Shaft of a suction dart for a toy launcher. A child pushes it into a tube until it clicks; a spring throws it. Places are from the tail.

- Tube: bore 5.4 mm; a 4.7 mm hole guides the tail.
- Latch: plate 2.4 mm thick with a 4.9 mm hole. At rest the hole stands 1.4 mm off the tube's axis, so one edge lies 1.05 mm from it. On the side where the dart enters, a countersink bevels the front 1.25 mm of this edge, out to 2.07 mm from the axis. The entering tail must push the plate aside, which can move 1.5 mm; the edge must then catch, 12 mm from the tail.
- Spring: 6.2 N on the tail while latched, perhaps for days.
- A soft cup, 10 mm wide, is moulded on from 53 to 63 mm and must not come off. Pulled from a window, it holds 7.9 N at most.
- Light, and safe when bent or stepped on.
- Needed: 500,000 a year.

Children bend darts, so the plastic must give rather than snap. Polypropylene does, and it is the lightest of the common ones. Injection moulding with the parting along the axis forms neck and cup seat without slides.

The shaft is 4.3 mm thick, free in both holes. Its tail is a half round that wedges the latch aside. At 12 mm it drops squarely to a 2 mm neck, just inside the latch's edge, which so stands 1.1 mm deep behind the shoulder. The spring's 6.2 N rests on a crescent of 4.3 mm², 1.4 MPa, low enough for days. In front, the neck widens again over 2 mm as a cone, since nothing has to catch there and the latch's countersink leaves it room.

Under the cup the shaft swells to a 5 mm collar. Then a 2.2 mm stem ends in a 3.8 mm knob, and the cup's rubber locks behind it. The 7.9 N of a stuck cup puts 2 MPa on the stem and, pulled by the tail, 2.5 MPa on the neck.

CAD program (CadQuery, mm):

```python
"""Dart. A round tail, and the neck for the latch; it lies along X, with the tail's end at the origin."""

import math

import cadquery as cq

DART_D = 4.3
DART_NECK_D = 2
DART_TAIL = 12
DART_COLLAR_D = 5
DART_COLLAR = 47.5
DART_CUP = 53


def dart_shaft_profile():
    """(radius, place) from the neck on; the grooved end keys the cup."""
    r, neck, collar = DART_D / 2, DART_NECK_D / 2, DART_COLLAR_D / 2
    key = [(collar, DART_CUP), (1.1, DART_CUP), (1.1, DART_CUP + 3), (1.9, DART_CUP + 3), (1.9, DART_CUP + 4.5), (1.1, DART_CUP + 5.5), (0, DART_CUP + 5.5)]
    return [(r, DART_TAIL), (neck, DART_TAIL), (neck, DART_TAIL + 2), (r, DART_TAIL + 4), (r, DART_COLLAR), (collar, DART_COLLAR + 0.4), *key]


r = DART_D / 2
dart = (
    cq.Workplane("XY")
    .moveTo(0, 0)
    .threePointArc((r - r * math.sqrt(0.5), r * math.sqrt(0.5)), (r, r))
    .polyline([(along, radius) for radius, along in dart_shaft_profile()], includeCurrent=True)
    .close()
    .revolve(360, (0, 0, 0), (1, 0, 0))
)

result = dart
```
